This base of a 2 kg floor robot, for dusty, damp floors, carries every unit and takes up to 20 N at one wheel or caster; 60,000 a year. In mm from the robot's centre on the floor (x right, y forward, z up) it meets wheel arms on 28 and 8 mm journals ending at x ±105 and ±125, axis y 38, z 24, under wheel covers screwed on at z 24; a 4 mm caster stem at (0, 111), thrust z 27, trail 7.5; 22 mm brush hubs at (±97, 84); a 68x37x19 battery at (0, 70.3); a bin sump, x ±90.5, y −59.5 to 19.5, from z 10.8; a bin port at (0, 32, 46.5), sealed by a 4 mm foam gasket squeezed to 2.8 on the duct's 48x7 end at z 43.7; fan feet (−44, −88), (49, −86), (−36, −128), z 31; a board at z 53; a floating wiping plate, top z 6; a bumper moving 4; and shell screws (±36, 129.5), (±126, −70), (±70, −128), z 56.

One moulding has to hold all these positions to each other, so the base is a single ABS piece, injection moulded and opening straight up and down. Its floor is 2.5 mm thick with its underside at z 7.5, which leaves the wiping plate 1.5 mm to rise. Above the recesses for the battery door and the mouth plate it is only 1 mm thick.

The bays' walls stand on that floor and stiffen it. The sump's bay clears the bin by at least 1 mm at the sides and 0.8 mm below. The wheel bays are open underneath.

The arms' bearings are only lower halves, 28.2 and 8.2 mm across, cut off at the axis height. They leave the mould without slides, and the arms are laid in from above. The wheel covers bring the upper halves, and pass the wheels' upward push to the base through their screws.

The caster stem runs in a boss 17.7 mm long. With 20 N at 7.5 mm trail, the ends of the bore take 150 / 17.7 = 8.5 N each. The suction duct is part of the same piece and has 3 mm walls, with no seam along its length to leak.

The model, in CadQuery:

```python
"""Chassis."""

import math
import cadquery as cq

DRAFT = 1
RIB_DRAFT = 0.6
WALL, THIN = 2, 1.6
CORNER = 1
THIN_CORNER = 0.8
SIDES = (1, -1)  # right, left
FAR = 200  # beyond the body
CASE_PILOT = 2.3
PILOT = 2.05
SMALL_PILOT = 1.75
CASE_CLEAR = 3.2
BOSS_D, SMALL_BOSS_D = 5.4, 4.6
BODY_R, NOSE_R, SHELL_WALL = 158, 153, 2.2
SKIRT_Z = 10
NOSE_Z = 20
STEP_Y = 3
WELL_Z = 46.5
BUTTON_AT = (0, 85)
CASE_SCREWS = [(s * x, y) for x, y in ((36, 129.5), (126, -70), (70, -128)) for s in SIDES]
JOINT_Z = 56  # where the shell's bosses meet the chassis
BUMPER_TRAVEL = 4
PEG_AT = (137.5, 53)
PEG_D = 4
RETURN_X = 20
RETURN_Y = 139
BUMP_SENSOR_AT = (58, 124, 20.5)
BUMP_HOLES = (-9.5, 9.5)
FLOOR_Z, FLOOR_TOP, CHASSIS_R = 7.5, 10, 157.5
REBATE_R, REBATE_Z, LEDGE_Z = 140.5, 10.3, 12.5  # the strip laps under this ledge
DOOR_Z = 9  # seat of the battery door and the mouth
PACK, PACK_Y, BAY_Z = (68, 37, 19), 70.3, 30  # two 18650 cells side by side
PLUG_WINDOW = (-23, 23, 66.5, 88.5)
DOOR, DOOR_SCREW_X = (-44, 44, 50.2, 91.4), 40
DOOR_GATE, MOUTH_GATE, GATE_NOTCH = (25, DOOR[3]), (53, 28), 6  # a notch in the chassis clears each gate, and takes a fingernail
MOUTH = (54, 8)
MOUTH_Y = 32
MOUTH_PLATE = (-53, 53, 21, 45)
MOUTH_SCREW_X = 48
PORT = (48, 7)
PORT_Z = 43.7
DUCT_WALL = 3
SENSORS = [(0, 137, 0), (129.5, 37, 90), (-129.5, 37, 90)]  # x, y, turn: ahead of the caster, and in the track of each tyre
SENSOR = (10.2, 5.8, 7)
SENSOR_WALL = 1.3
SENSOR_SEAT_Z = 13.3
SENSOR_SCREW = 10.8
SENSOR_BOARD_Z = FLOOR_Z + SENSOR_WALL + SENSOR[2]
CASTER_Y, CASTER_WELL_D, CASTER_WELL_Z, STEM, STEM_TOP = 111, 35.5, 27, (4, 26, 7, 1), 45  # stem: diameter, length, head diameter, head height
MOP_T = 2
TAPE_T = 1
PAD_T = 3
MOP_Z = PAD_T + TAPE_T + MOP_T  # top of the plate
MOP_HOOK_AT = (80, -90)
MOP_HOOK_W = 10
MOP_CATCH_Z = 19
MOP_SPRINGS, MOP_SPRING = [(s * 66, -95) for s in SIDES], (6, 0.4, 22)  # off the hooks' line, so that the plate goes on one way round only
SUMP = (-90.5, 90.5, -59.5, 19.5)
SUMP_R = 8
MODULE = 0.5
PINION_TEETH, CLUSTER_TEETH, BRUSH_TEETH = 12, 48, 24
STAGE = MODULE * (PINION_TEETH + CLUSTER_TEETH) / 2
BRUSH_REACH = 2 * STAGE + MODULE * (PINION_TEETH + BRUSH_TEETH) / 2
CASE_H = 13.5
FAN_MOTOR_TAIL = (8, 1.2)  # rear bearing boss
PIVOT = (105, 38, 24)  # middle of the right motor's face
COLLAR_D = 28
TRUNNION_D = 8
PIVOT_PLAY = 0.2
ANCHOR_D = 4.4
WHEEL_BAY = [(104.3, -42), (140, -42), (140, 27.5), (122.4, 27.5), (122.4, 55), (104.3, 55)]
HOOD_T = 1.8
HOOD_SCREWS = [(116, 62), (110, -48), (133, -48)]
SPRING_X = 97.8
SPRING_POST = (-29, 36)
BRUSH_AT = (97, 84)
BRUSH_MOTOR_Z, BRUSH_EARS = 35, [(STAGE, s * 20.5) for s in SIDES]
HUB_D = 22
FAN_AT = (0, -104)
FAN_Z = 31
FAN_T = 1.5
FAN_FEET = [(-44, 16), (49, 18), (-36, -24)]
GROMMET, GROMMET_SQUEEZE = (5, 8, 11, 1.8), 0.4  # bore, groove, flange, flange thickness
FAN_LEAD_GUIDES = [((-60, -108, 16), (-1, 0, 0)), ((-147.5, -12, 28), (0, 1, 0))]  # place and way of the lead
BOARD_Z = 53
BOARD_SCREWS = [(s * x, y) for x, y in ((27, 82), (13, 118)) for s in SIDES]
BOARD_RESTS, BUTTON_REST_Y = [(s * 57, 110) for s in SIDES], 90.3


def about(at, size, grow=0):
    x, y = size[0] / 2 + grow, size[1] / 2 + grow
    return at[0] - x, at[0] + x, at[1] - y, at[1] + y


def grown(box, by):
    return box[0] - by, box[1] + by, box[2] - by, box[3] + by


def narrowing(start, end, draft):
    return abs(end - start) * math.tan(math.radians(draft))


def section(box, z, r=0):
    """A rectangle (x0, x1, y0, y1) at the level z; r rounds its corners."""
    x0, x1, y0, y1 = box
    sketch = cq.Sketch().rect(x1 - x0, y1 - y0)
    if r:
        sketch = sketch.vertices().fillet(r)
    return sketch.moved(cq.Location(cq.Vector((x0 + x1) / 2, (y0 + y1) / 2, z)))


def block(box, start, end, draft=0, r=0):
    """The rectangle as drawn at start, drawn out to end, and narrowing on the way by draft; r rounds its corners."""
    lean = narrowing(start, end, draft)
    ends = section(box, start, r), section(grown(box, -lean), end, r - lean if r else 0)
    return cq.Workplane("XY").placeSketch(*ends).loft(ruled=True)


def prism(outline, start, end, draft=0):
    """The same for a polygon; outline gives its points, grown by a distance."""
    return (
        cq.Workplane("XY", origin=(0, 0, start))
        .polyline(outline(0)).close()
        .workplane(offset=end - start)
        .polyline(outline(-narrowing(start, end, draft))).close()
        .loft(ruled=True)
    )


def turned(*profile, arc=360):
    """A profile of (radius, z) points revolved about an upright axis."""
    return cq.Workplane("XZ").polyline(profile).close().revolve(arc, (0, 0, 0), (0, 1, 0))


def discs(d, centres, start, end, draft=0):
    r = d / 2 - narrowing(start, end, draft)
    disc = turned((0, start), (d / 2, start), (r, end), (0, end)).val()
    return cq.Workplane("XY").pushPoints(centres).eachpoint(lambda loc: disc.moved(loc))


def bosses(body, centres, root, tip, outside=BOSS_D, pilot=PILOT, depth=None):
    """Screw bosses, cored down to their root, or only as far as depth where it is given."""
    end = tip - depth if depth else root + 0.3
    return (
        body.union(discs(outside, centres, tip, root, -RIB_DRAFT))
        # tapered holes for thread-forming screws, with a lead-in
        .cut(discs(pilot + 0.1, centres, tip, end, RIB_DRAFT))
        .cut(discs(pilot + 0.6, centres, tip, tip - 0.3, 44))
    )


def ahead_of(y, draft=RIB_DRAFT):
    """All that lies ahead of y at the skirt; its back leans by draft."""
    lean = math.tan(math.radians(draft))
    points = [(y + SKIRT_Z * lean, 0), (FAR, 0), (FAR, 90), (y - (90 - SKIRT_Z) * lean, 90)]
    return cq.Workplane("YZ").polyline(points).close().extrude(FAR, both=True)


def duct(grow, z0, z1):
    mouth = section(about((0, MOUTH_Y), MOUTH, grow), z0, 3 + grow)
    port = section(about((0, MOUTH_Y), PORT, grow), z1, 3 + grow)
    return cq.Workplane("XY").placeSketch(mouth, port).loft(ruled=True)


def wheel_bay(s, grow=0):
    inner = WHEEL_BAY[0][0]
    return [(s * (x + (grow if x > inner else -grow)), y + (grow if y > 0 else -grow)) for x, y in WHEEL_BAY]


def channel(s, grow=0):
    """Seat of a return spring; its mouth leads the spring in."""
    side = [
        (3.5 + grow, RETURN_Y - grow),
        (3.5 + grow, NOSE_R - 6 - 0.1 * grow),
        (4.3 + grow, NOSE_R - 2 - 0.1 * grow),
        (4.3 + grow, FAR),
    ]
    return [(s * RETURN_X + x, y) for x, y in side] + [(s * RETURN_X - x, y) for x, y in side[::-1]]


def trunnion_seats(s):
    collar = (
        cq.Workplane("YZ", origin=(s * PIVOT[0], PIVOT[1], PIVOT[2]))
        .circle((COLLAR_D + PIVOT_PLAY) / 2).extrude(-s * 4.5)
    )
    trunnion = (
        cq.Workplane("YZ", origin=(s * (WHEEL_BAY[3][0] - 1), PIVOT[1], PIVOT[2]))
        .circle((TRUNNION_D + PIVOT_PLAY) / 2).extrude(s * 4)
    )
    return collar, trunnion


def sensor_seat(place, grow):
    x, y, turn = place
    return about((x, y), SENSOR[1::-1] if turn else SENSOR, grow)


def rebate():
    """The room under the nose for the bumper's strip; it opens into the wheel bays."""
    y, x = STEP_Y + 0.8, WHEEL_BAY[1][0]
    kept = discs(2 * REBATE_R, [(0, STEP_Y)], FLOOR_Z, REBATE_Z).intersect(block((1 - x, x - 1, -FAR, FAR), FLOOR_Z, REBATE_Z))
    return block((-FAR, FAR, y, FAR), FLOOR_Z, REBATE_Z).cut(kept)


caster, top = [(0, CASTER_Y)], FLOOR_TOP
brushes = [(s * BRUSH_AT[0], BRUSH_AT[1]) for s in SIDES]
gear_seat = BRUSH_MOTOR_Z - CASE_H - THIN

chassis = turned((0, FLOOR_Z), (CHASSIS_R - 0.6, FLOOR_Z), (CHASSIS_R, top), (0, top))

# the main walls, blended into the floor: bays of the sump, the battery and the wheels, collars of the brushes and wells of the case screws
chassis = (
    chassis
    .union(block(grown(SUMP, 1 + THIN), WELL_Z - WALL - 0.2, top, -RIB_DRAFT, SUMP_R + 1 + THIN))
    .union(block(about((0, PACK_Y), PACK, 0.8 + WALL), top, BAY_Z + WALL, DRAFT, 3))
    .union(discs(HUB_D + 2 + 2 * THIN, brushes, gear_seat, top, -RIB_DRAFT))
    .union(discs(7 + 2 * THIN, CASE_SCREWS, JOINT_Z, top, -DRAFT))
)
for s in SIDES:
    chassis = chassis.union(prism(lambda grow: wheel_bay(s, HOOD_T + grow), PIVOT[2], top, -DRAFT))
feet_of_walls = cq.selectors.BoxSelector((-150, -150, top - 0.1), (150, 150, top + 0.1), boundingbox=True)
chassis = chassis.edges(feet_of_walls).fillet(THIN_CORNER)

r = BODY_R - SHELL_WALL - 0.3
rim = turned(
    (r - THIN - THIN_CORNER, top), (r, top), (r - 0.2, top + 3), (r - THIN + 0.1, top + 3), (r - THIN, top + THIN_CORNER), arc=178
)
chassis = chassis.union(rim.rotate((0, 0, 0), (0, 0, 1), 181))  # locates the shell

# nose: a ledge over the bumper's strip, and the wall that the shell stands on
ledge = (
    discs(2 * NOSE_R - 1, [(0, 0)], top, LEDGE_Z)
    .cut(discs(2 * REBATE_R - 2 * WALL, [(0, STEP_Y)], top, LEDGE_Z))
    .intersect(block((-FAR, FAR, STEP_Y + 0.8, FAR), top, LEDGE_Z))
)
wall = (
    turned(
        (NOSE_R - 4, REBATE_Z), (NOSE_R, REBATE_Z), (NOSE_R - 0.15, NOSE_Z),
        (NOSE_R - 1.95, NOSE_Z), (NOSE_R - 2.1, LEDGE_Z), (NOSE_R - 4, LEDGE_Z),
    )
    .edges(cq.selectors.RadiusNthSelector(1)).fillet(CORNER)
    .intersect(ahead_of(STEP_Y + 0.8, -RIB_DRAFT))
)
peg_slots = (
    cq.Workplane("XY", origin=(0, 0, REBATE_Z))
    .pushPoints([(s * PEG_AT[0], PEG_AT[1] - BUMPER_TRAVEL / 2) for s in SIDES])
    .slot2D(BUMPER_TRAVEL + PEG_D, PEG_D + 0.4, 90)
    .extrude(LEDGE_Z - REBATE_Z)
)
chassis = chassis.union(ledge).union(wall).cut(rebate()).cut(peg_slots)
for s in SIDES:
    x0, x1, y = s * RETURN_X - 5.4, s * RETURN_X + 5.4, RETURN_Y - 1.8
    spring_block = (
        block((x0, x1, y, FAR), LEDGE_Z, NOSE_Z - 0.5, RIB_DRAFT)
        .intersect(discs(2 * NOSE_R - 2, [(0, 0)], LEDGE_Z, NOSE_Z - 0.5, RIB_DRAFT))
    )
    sensor_x = s * BUMP_SENSOR_AT[0]
    chassis = (
        chassis
        .union(spring_block)
        .union(block((x0, x1, y, REBATE_R), top, LEDGE_Z))
        .cut(prism(lambda grow: channel(s, grow), LEDGE_Z + 0.2, NOSE_Z + 1, -RIB_DRAFT))
        .cut(block((sensor_x - 3, sensor_x + 3, BUMP_SENSOR_AT[1] + 6, FAR), LEDGE_Z + 0.2, NOSE_Z + 1, -DRAFT))
    )
bump_screws = [(s * BUMP_SENSOR_AT[0] + x, BUMP_SENSOR_AT[1]) for s in SIDES for x in BUMP_HOLES]
chassis = bosses(chassis, bump_screws, top, BUMP_SENSOR_AT[2], 6, CASE_PILOT, 7.5)

# bay of the bin's sump
chassis = chassis.cut(
    block(grown(SUMP, 1), WELL_Z - WALL - 0.2, top, RIB_DRAFT, SUMP_R + 1).faces("<Z").edges().fillet(THIN_CORNER)
)

# wheel bays with the lower halves of the arms' bearings, and the springs' posts
for s in SIDES:
    collar, trunnion = trunnion_seats(s)
    post = (s * SPRING_X, SPRING_POST[0])
    chassis = (
        chassis
        .cut(prism(lambda grow: wheel_bay(s, grow), PIVOT[2], FLOOR_Z, -DRAFT))
        .cut(collar)
        .cut(trunnion)
        .union(block(about(post, (10.6, 10)), PIVOT[2] - 1, top, -DRAFT))
        .cut(block(about(post, (7.4, 6.8)), PIVOT[2] - 1 - WALL, FLOOR_Z, -DRAFT, 1))
    )
posts = [(s * SPRING_X, SPRING_POST[0]) for s in SIDES]
chassis = (
    chassis
    .union(discs(7, posts, SPRING_POST[1] - 4, PIVOT[2] - 1, -DRAFT))
    .cut(discs(3.8, posts, PIVOT[2] - 1 - WALL, SPRING_POST[1] - 7.5, DRAFT))
)
chassis = bosses(chassis, posts, SPRING_POST[1] - 4, SPRING_POST[1] + 3, ANCHOR_D, SMALL_PILOT, 8.5)
chassis = bosses(chassis, [(s * x, y) for x, y in HOOD_SCREWS for s in SIDES], top, PIVOT[2])

# suction duct, battery bay and caster well
plate_screws = [(s * x, y) for x, y in ((DOOR_SCREW_X, PACK_Y - 10), (MOUTH_SCREW_X, MOUTH_Y)) for s in SIDES]
chassis = (
    chassis
    .union(duct(DUCT_WALL, DOOR_Z, PORT_Z))
    .union(discs(CASTER_WELL_D + 2 * WALL, caster, top, CASTER_WELL_Z + WALL, DRAFT))
    # closes the slit between bay and well
    .union(block(about((0, CASTER_Y - CASTER_WELL_D / 2 - 1), (14, 4)), top, CASTER_WELL_Z + WALL, DRAFT))
    .union(discs(STEM[0] + 3.6, caster, STEM_TOP - 0.3, CASTER_WELL_Z, -DRAFT))
    .union(discs(BOSS_D, plate_screws, top + 7, top, -RIB_DRAFT))
    .cut(duct(0, DOOR_Z, PORT_Z))
    .cut(block(about((0, PACK_Y), PACK, 0.8), DOOR_Z, BAY_Z, DRAFT, 1.4).faces(">Z").edges().fillet(THIN_CORNER))
    .cut(block(PLUG_WINDOW, BAY_Z, BAY_Z + WALL, r=3))  # two fingers pass it beside the battery's plug
    .cut(discs(CASTER_WELL_D, caster, FLOOR_Z, CASTER_WELL_Z, DRAFT).faces(">Z").edges().fillet(THIN_CORNER))
    .cut(discs(STEM[0] + 0.15, caster, CASTER_WELL_Z, STEM_TOP))
    .cut(discs(STEM[0] + 0.8, caster, STEM_TOP - 0.3, STEM_TOP - 0.65, 44))
    .cut(block(grown(DOOR, 0.2), FLOOR_Z, DOOR_Z, r=3))
    .cut(block(grown(MOUTH_PLATE, 0.2), FLOOR_Z, DOOR_Z, r=3))
    .cut(discs(GATE_NOTCH, [DOOR_GATE, MOUTH_GATE], FLOOR_Z, DOOR_Z))
    .cut(discs(PILOT, plate_screws, DOOR_Z, top + 7))
)

# collars and bosses of the brush drives, seats of the drop sensors
chassis = chassis.cut(discs(HUB_D + 2, brushes, gear_seat, FLOOR_Z, -RIB_DRAFT))
ears = [(s * (BRUSH_AT[0] - BRUSH_REACH + x), BRUSH_AT[1] + y) for x, y in BRUSH_EARS for s in SIDES]
chassis = bosses(chassis, ears, top, gear_seat)
for place in SENSORS:
    chassis = (
        chassis
        .union(block(sensor_seat(place, SENSOR_WALL + THIN), top, SENSOR_SEAT_Z, DRAFT, 2))
        .cut(block(sensor_seat(place, SENSOR_WALL), SENSOR_SEAT_Z, FLOOR_Z, RIB_DRAFT, 1))
    )
sensor_screws = [(x, y + SENSOR_SCREW) if turn else (x + SENSOR_SCREW, y) for x, y, turn in SENSORS]
chassis = bosses(chassis, sensor_screws, top, SENSOR_BOARD_Z, SMALL_BOSS_D, SMALL_PILOT)

# posts of the fan, its lead and the main board
feet = [(FAN_AT[0] + x, FAN_AT[1] + y) for x, y in FAN_FEET]
for foot in feet:
    for size in ((GROMMET[2], 1.4), (1.4, GROMMET[2])):
        chassis = chassis.union(block(about(foot, size), FAN_Z - GROMMET[3], top, -RIB_DRAFT))
chassis = bosses(chassis, feet, top, FAN_Z + FAN_T + GROMMET[3] - GROMMET_SQUEEZE, 5.2, depth=21)
chassis = chassis.cut(discs(FAN_MOTOR_TAIL[0] + 8, [FAN_AT], top, top - 0.9, 45))  # keeps the motor clear of the floor
for (x, y, z), way in FAN_LEAD_GUIDES:
    guides = [(x + 2.8 * s * way[1], y + 2.8 * s * way[0]) for s in SIDES]
    chassis = chassis.union(discs(2.4, guides, z + 3, top, -RIB_DRAFT))
chassis = bosses(chassis, BOARD_SCREWS[:2], BAY_Z + WALL, BOARD_Z)
chassis = bosses(chassis, BOARD_SCREWS[2:], CASTER_WELL_Z + WALL, BOARD_Z, depth=21)
chassis = chassis.union(block(about((BUTTON_AT[0], BUTTON_REST_Y), (10, 1.2)), BOARD_Z, BAY_Z + WALL, -RIB_DRAFT))
for rest in BOARD_RESTS:
    for size in ((6, 1.2), (1.2, 6)):
        chassis = chassis.union(block(about(rest, size), BOARD_Z, top, -RIB_DRAFT))

# wells of the case screws
chassis = (
    chassis
    .cut(discs(7, CASE_SCREWS, JOINT_Z - WALL, FLOOR_Z, -DRAFT))
    .cut(discs(CASE_CLEAR, CASE_SCREWS, JOINT_Z - WALL, JOINT_Z))
)

# spring wells, slots and catches of the mop plate
chassis = (
    chassis
    .union(discs(MOP_SPRING[0] + 0.8 + 2 * THIN, MOP_SPRINGS, MOP_Z + MOP_SPRING[2] + THIN, top, -DRAFT))
    .cut(discs(MOP_SPRING[0] + 0.8, MOP_SPRINGS, MOP_Z + MOP_SPRING[2], FLOOR_Z, -DRAFT))
    .cut(discs(MOP_SPRING[0] + 3, MOP_SPRINGS, FLOOR_Z, FLOOR_Z + 0.8, 45))
)
for s in SIDES:
    x, y = MOP_HOOK_AT
    chassis = (
        chassis
        .union(block(about((s * (x + 1), y), (1.8, MOP_HOOK_W + 4)), MOP_CATCH_Z, top, -RIB_DRAFT))
        .cut(block(about((s * (x - 1.45), y), (3.1, MOP_HOOK_W + 0.6)), MOP_CATCH_Z, FLOOR_Z, RIB_DRAFT))
    )

result = chassis
```
